On a dispensing robot's travelling head, this part is the fixed frame of the vertical axis: a 90 mm carriage moves 100 mm along it with a 5 kg tool, between 26 mm buffers with 1 mm of overrun. From the centre of its flat back (x down, y right, z forward), it bolts to M5 threads at x −9.5 and 81.5, y ±34.5, with 4 mm dowels 4 mm proud at the same heights, y 24; the carriage's underside is at z 29.5, on one 15 mm rail at y 12, 195 mm long and 16 mm high with its blocks, and the carriage's necks pass forward at y ±39.8 to ±42.8. The belt turns at x ±93, y −19, the upper end driven by a motor behind with a 38.1 mm pilot, M4 screws 47.14 mm square and 199 N of belt pull, and we build 300 heads a year. At the lower end two M4 screws from behind, at x 111, y −27 and −11, lock the idler's fork, with 6 mm of take-up. A cap closes each end with M4 screws at y ±37, z 6.5. The buffers stand at z 12, each on an M3 screw at x ±109, y 36; the home sensor stands at z 16.5 on M3 screws at x −111, y 8 and 16, and its lead goes out behind through a 4 mm hole at x −105, y 12.

The length adds up to 100 + 90 + 2 x 1 + 2 x 26 = 244 mm. Everything along it is parallel, so the part is extruded in 6063-T6; only the rail seat, the motor seat, the slots and the M5 counterbores are milled.

A rib lifts the rail. Its seat is cut at z 13.5, so that 16 mm of rail and block bring the carriage to 29.5. The cut leaves a 3 mm shoulder on the belt's side, against which the rail is pushed.

The side walls are 3.5 mm thick and start at y ±44, 1.2 mm outside the carriage's necks. On the left a solid land 16.5 mm high gives two of the motor's M4 screws their thread; the other two go into the rail's rib.

The M5 heads sit in 9.5 mm counterbores with 4 mm of metal beneath, well below the moving carriage. One dowel has a round hole and the other a slot.

CAD program (CadQuery, mm):

```python
"""Z housing."""

import cadquery as cq

THREAD_PITCH = {3: 0.5, 4: 0.7, 5: 0.8, 6: 1.0, 8: 1.25}  # ISO metric coarse
CLEARANCE = {3: 3.4, 4: 4.5, 5: 5.5, 6: 6.6, 8: 9}  # ISO 273 medium
M5_SINK = 9.5
DOWEL_D = 4
DOWEL_PROUD = 4
PRESS = 0.02
DOWEL_SLOT = (5, DOWEL_D + PRESS)  # for the second pin of a pair
LEAD_IN = 0.4
DIE_R = 0.5
TRAVEL = {"X": 300, "Y": 300, "Z": 100}
MODULE_W, WALL_IN, WALL_TOP, FLOOR = 95, 44, 36.5, 4
RAIL_SEAT = 16.5
RAIL_12 = dict(w=12, h=8, pitch=25, length=390, holes=15, top=13, gap=3, block=(34.7, 27), pattern=(15, 20), deep=3.5)  # MGN12C
RAIL_15 = dict(w=15, h=10, pitch=40, length=195, holes=5, top=16, gap=4, block=(42.1, 32), pattern=(20, 25), deep=4)  # MGN15C
PLATE_Z = RAIL_SEAT + RAIL_12["top"]  # underside of the carriages
CARRIAGE_L = 90
WING_SCREW_Y = 45.5
WHEEL_X = {"X": 186, "Y": 186, "Z": 93}  # motor at -x, idler at +x
BELT_Y = {"X": 0, "Y": 0, "Z": -19}
MOTOR_HOLES = 47.14
PILOT = 38.1
PILOT_DEEP = 2
PULLEY_PASS = 26
LOCK_X = 18
LOCK_Y = 8
TAKE_UP = 6
OVERRUN = {"X": 2, "Y": 2, "Z": 1}
Z_BUFFER, Z_BUFFER_Y = (26, 15, 22), 36
SENSOR_X = 10
SENSOR_FOOT = 6
SENSOR_HOLES = 8
LEAD_HOLE = 4
BEAM_Z = 414
Z_MIDDLE = 450
Z_LENGTH = 244
Z_RAIL_Y, Z_RIB, Z_LEFT_LAND, Z_RIGHT_LAND, Z_CAP_SCREWS = 12, (1, 21), -32.5, 12, (37, 6.5)
Z_RAIL_SEAT, Z_SEAT_R = PLATE_Z - RAIL_15["top"], 4.5
Z_MOUNT_Y = 34.5
Z_DOWEL_Y = 24
Z_MOUNT_XS = [Z_MIDDLE - BEAM_Z + s * WING_SCREW_Y for s in (-1, 1)]
BOTH = (-1, 1)


def tapped(size, engaged):
    """A blind thread for a screw that goes in by the engaged length, and its deeper core hole.

    Gives the sizes for cboreHole.
    """
    pitch = THREAD_PITCH[size]
    return size - pitch, size, engaged + 1.5 * pitch, engaged + 3.5 * pitch


def z_housing_section():
    half, top = MODULE_W / 2, RAIL_SEAT
    return [(-half, 0), (half, 0), (half, WALL_TOP), (WALL_IN, WALL_TOP), (WALL_IN, Z_RIGHT_LAND), (Z_RIB[1], Z_RIGHT_LAND), (Z_RIB[1], top), (Z_RIB[0], top),
            (Z_RIB[0], FLOOR), (Z_LEFT_LAND, FLOOR), (Z_LEFT_LAND, top), (-WALL_IN, top), (-WALL_IN, WALL_TOP), (-half, WALL_TOP)]


Z_MOUNTS = [(x, s * Z_MOUNT_Y) for x in Z_MOUNT_XS for s in BOTH]
BUFFER_X = TRAVEL["Z"] / 2 + CARRIAGE_L / 2 + OVERRUN["Z"] + Z_BUFFER[0] / 2
HOME_X = -(TRAVEL["Z"] / 2 + CARRIAGE_L / 2 + SENSOR_X)  # Z homes up, at -x

underside = cq.Workplane("YX")  # looks along -z, with the part's y as its x
motor = cq.Workplane("YX", origin=(-WHEEL_X["Z"], BELT_Y["Z"], 0))
floor = cq.Workplane("XY")
lands = cq.Workplane("XY", origin=(0, 0, RAIL_SEAT))

housing = (
    cq.Workplane("YZ")
    .polyline(z_housing_section())
    .close()
    .extrude(Z_LENGTH / 2, both=True)
    .edges("|X")
    .fillet(DIE_R)
)

# the rail's seat, with a shoulder on the belt's side
seat = (
    cq.Workplane("XY", origin=(0, Z_RAIL_Y - RAIL_15["w"] / 2, Z_RAIL_SEAT))
    .box(RAIL_15["length"] + 2 * Z_SEAT_R, RAIL_15["w"] + 7, RAIL_SEAT - Z_RAIL_SEAT, centered=(True, False, False))
    .edges("|Z")
    .fillet(Z_SEAT_R)
)
housing = housing.cut(seat)

# the motor's seat
housing = (
    housing.copyWorkplane(motor)
    .pushPoints([(0, 0)])
    .hole(PILOT + 0.1, PILOT_DEEP)  # NEMA 23 pilot
    .faces("<Z")
    .edges("%CIRCLE")
    .chamfer(LEAD_IN)
    .copyWorkplane(motor)
    .pushPoints([(0, 0)])
    .hole(PULLEY_PASS, FLOOR)
    .copyWorkplane(motor)
    .rarray(MOTOR_HOLES, MOTOR_HOLES, 2, 2)
    .cboreHole(*tapped(4, 7))
)

# the tensioner's slots
housing = (
    housing.copyWorkplane(floor)
    .pushPoints([(WHEEL_X["Z"] + LOCK_X, BELT_Y["Z"] + s * LOCK_Y) for s in BOTH])
    .slot2D(TAKE_UP + CLEARANCE[4], CLEARANCE[4])
    .cutBlind(FLOOR)
)

# threads for rail, buffers and sensor
housing = (
    housing.copyWorkplane(cq.Workplane("XY", origin=(0, Z_RAIL_Y, Z_RAIL_SEAT)))
    .rarray(RAIL_15["pitch"], 1, RAIL_15["holes"], 1)
    .cboreHole(*tapped(3, 6.5))
    .copyWorkplane(cq.Workplane("XY", origin=(0, Z_BUFFER_Y, Z_RIGHT_LAND)))
    .pushPoints([(s * BUFFER_X, 0) for s in BOTH])
    .cboreHole(*tapped(3, 6.5))
    .copyWorkplane(lands)
    .pushPoints([(HOME_X - SENSOR_FOOT, Z_RAIL_Y + s * SENSOR_HOLES / 2) for s in BOTH])
    .cboreHole(*tapped(3, 5))
    .copyWorkplane(lands)
    .pushPoints([(HOME_X, Z_RAIL_Y)])
    .hole(LEAD_HOLE, RAIL_SEAT)
)

housing = (
    housing.copyWorkplane(lands)
    .pushPoints(Z_MOUNTS)
    .cboreHole(CLEARANCE[5], M5_SINK, RAIL_SEAT - FLOOR, RAIL_SEAT)
)

# a reamed hole, and a slot that points at it, so that the two pins' pitch needn't be exact
housing = (
    housing.copyWorkplane(underside)
    .pushPoints([(Z_DOWEL_Y, Z_MOUNT_XS[0])])
    .cskHole(DOWEL_D, DOWEL_D + 2 * LEAD_IN, 90, DOWEL_PROUD + 1)
    .copyWorkplane(floor)
    .pushPoints([(Z_MOUNT_XS[1], Z_DOWEL_Y)])
    .slot2D(*DOWEL_SLOT)
    .cutBlind(DOWEL_PROUD + 1)
)

# the end caps' screws
housing = (
    housing.copyWorkplane(cq.Workplane("ZY", origin=(-Z_LENGTH / 2, 0, Z_CAP_SCREWS[1])))
    .pushPoints([(0, s * Z_CAP_SCREWS[0]) for s in BOTH])
    .cboreHole(*tapped(4, 7))
    .copyWorkplane(cq.Workplane("YZ", origin=(Z_LENGTH / 2, 0, Z_CAP_SCREWS[1])))
    .pushPoints([(s * Z_CAP_SCREWS[0], 0) for s in BOTH])
    .cboreHole(*tapped(4, 7))
)

result = housing
```
